On top of a motor, a cable outlet ends in an open rear side. This part continues it rearward and covers the brake's plug and the earth connection. Heights are from the motor's flat top; distances run back from the seam with the outlet.

- Outlet: 21.5 mm wide, 13 high, walls 1.6. Its open end tapers 3° inside, and is to be closed with soft sealant.
- Flat rubber seal underneath, 1 mm thick, to be squeezed to 0.8.
- Two M2.5 × 14 pan-head screws with an O-ring under the head, 16.5 back and 7.5 either side of the middle, with 4 mm of thread in the metal.
- A coiled earth wire, 11.6 across, centred 6.6 back and 9 high; two brake wires cross it at up to 9.7.
- Brake plug 23.5 back, 5.4 wide, 1 mm proud.
- IP65, oil mist, warm motor surface.
- 30,000 needed yearly.

Wires and plug set the inside; the outlet in front sets the outside. The cover keeps that outlet's 21.5 × 13 mm section with 1.6 mm walls and runs back 30 mm, past the plug. It is moulded in PBT-GF30, which stands oil and heat.

A tongue 3 mm long and 1 mm thick reaches under the outlet's roof with 0.1 mm of play for sealant. It tapers 3° like the opening, so the two find each other. Under it 10.3 mm stays free, above the wires at 9.7.

From 12.5 mm back, just behind the coiled wire, both flanks drop to 10 mm and leave a 9 mm ridge over the brake wires. The screw heads sit on these flanks, below the roof line, and 4 mm of screw reaches the metal. The rear end slopes down to 7 mm.

Each screw passes a post whose 4.4 mm foot goes through the seal and stops on the metal, so the seal is squeezed to 0.8 mm and no further. The O-ring under each head keeps water out of the screw's hole, which leads into the motor.

The part in CadQuery (millimetres):

```python
"""Brake lead cover.

x = 0 is the seam, with x toward the outlet; z = 0 is the motor's flat top.
Sizes that end in _AT are depths behind the motor's flange face, with the seam at 99.5.
"""

from math import radians, tan
import cadquery as cq

DRAFT = 1
PIN_DRAFT = 1.5
SHUT_OFF = 3  # draft of the openings in side walls, along whose edges the halves of a mould shut on each other
CLEAR = {2.5: 2.9, 3: 3.4, 4: 4.5}
SHELL = 1.6
SHELL_R = 0.5
SEAL_GAP = 0.8
SCREW_OFFSET = 7.5
SCREW_BOSS = 5.4
POST_FOOT = 4.4  # leaves a band of seal outside each screw
SEAM_AT, SEAM_GAP = 99.5, 0.3
OUTLET_W = 21.5
OUTLET_H = 13
OUTLET_R = 0.6
NOTCH_FLOOR = 10
TAIL_SCREW_AT = 116
TAIL_L, RAMP_L, RAMP_FOOT, TAIL_NOTCH_AT, TAIL_RIDGE = 30, 9.5, 7, 112, 9
TONGUE_L, TONGUE_T, TONGUE_PLAY = 3, 1, 0.1


def lean(depth, angle):
    return depth * tan(radians(angle))


TAIL_SCREWS = [(SEAM_AT - TAIL_SCREW_AT, side * SCREW_OFFSET) for side in (-1, 1)]


def drafted(plane, length, width, radius, height, angle=DRAFT):
    """A rounded rectangle extruded from plane, with its sides leaning in."""
    plan = cq.Sketch().rect(length, width).vertices().fillet(radius)
    return cq.Workplane(plane).placeSketch(plan).extrude(height, taper=angle)


def cored_holes(centres, d, start):
    """Core pins that are d across at start and widen toward z = 0."""
    pin = cq.Solid.makeCone(d / 2 + lean(start, PIN_DRAFT), d / 2, start)
    return cq.Workplane("XY").pushPoints(centres).eachpoint(pin, True)


def screw_posts(centres, floor):
    """Posts that press on the seal, with feet that pass through it and stop on the metal."""
    post = cq.Solid.makeCone(
        SCREW_BOSS / 2 - 0.15, SCREW_BOSS / 2, floor - 1 - SEAL_GAP, pnt=cq.Vector(0, 0, SEAL_GAP)
    )
    feet = cq.Workplane("XY").pushPoints(centres).circle(POST_FOOT / 2).extrude(SEAL_GAP)
    return feet.union(cq.Workplane("XY").pushPoints(centres).eachpoint(post, True))


def outlet_box(start, end, top_radius, inset=0, radius=1, angle=DRAFT):
    """The shape of the power outlet, moved in by inset, from x = start to end at its rim."""
    plane = cq.Plane(((start + end) / 2, 0, SEAL_GAP), (1, 0, 0), (0, 0, 1))
    return (
        drafted(plane, end - start, OUTLET_W - 2 * inset, radius, OUTLET_H - inset - SEAL_GAP, angle)
        .faces(">Z")
        .edges()
        .fillet(top_radius)
    )


def seam_room(start, end, inset):
    """What lies inset under the roof and walls of the power outlet; it tapers, so that outlet and tongue find each other"""
    return outlet_box(start, end, SHELL_R, inset, SHELL, SHUT_OFF)


def beyond(origin, normal):
    """All that lies on the normal's side of a plane across the cover."""
    return cq.Workplane(cq.Plane(origin, (0, 1, 0), normal)).rect(100, 100).extrude(100)


def tail_ramp(inset):
    """What the sloping rear end cuts away, moved in by inset."""
    slope = cq.Vector(RAMP_FOOT - OUTLET_H, 0, RAMP_L).normalized()
    return beyond(cq.Vector(-TAIL_L, 0, RAMP_FOOT) - slope * inset, slope)


def tail_notches(inset, depth):
    x = SEAM_AT - TAIL_NOTCH_AT + inset - TAIL_L / 2
    y = TAIL_RIDGE / 2 - inset + OUTLET_W / 2
    plane = cq.Plane((x, y, OUTLET_H), (1, 0, 0), (0, 0, -1))
    notch = drafted(plane, TAIL_L, OUTLET_W, 1 + inset, depth, 2)
    return notch.union(notch.mirror("XZ"))


def brake_lead_cover_outside():
    return (
        outlet_box(-TAIL_L, TAIL_L, OUTLET_R)
        .cut(tail_ramp(0))
        .cut(beyond((-SEAM_GAP / 2, 0, OUTLET_H / 2), (1, 0, lean(1, 0.6))))
        .cut(tail_notches(0, OUTLET_H - NOTCH_FLOOR))
        # tongue under the power outlet's roof
        .union(seam_room(-2 * TONGUE_L, 2 * TONGUE_L, SHELL + TONGUE_PLAY))
        .cut(beyond((TONGUE_L, 0, SEAL_GAP), (1, 0, lean(1, SHUT_OFF))))
    )


room = (
    outlet_box(SHELL - TAIL_L, -SHELL, SHELL_R, SHELL)
    .cut(tail_ramp(SHELL))
    .cut(tail_notches(1.2, OUTLET_H + SHELL - NOTCH_FLOOR))
    .union(seam_room(-2 * TONGUE_L, 2 * TONGUE_L, SHELL + TONGUE_PLAY + TONGUE_T))
)

cover = (
    brake_lead_cover_outside()
    .cut(room)
    .union(screw_posts(TAIL_SCREWS, NOTCH_FLOOR))
    .cut(cored_holes(TAIL_SCREWS, CLEAR[2.5] - 0.2, NOTCH_FLOOR))
)

result = cover
```
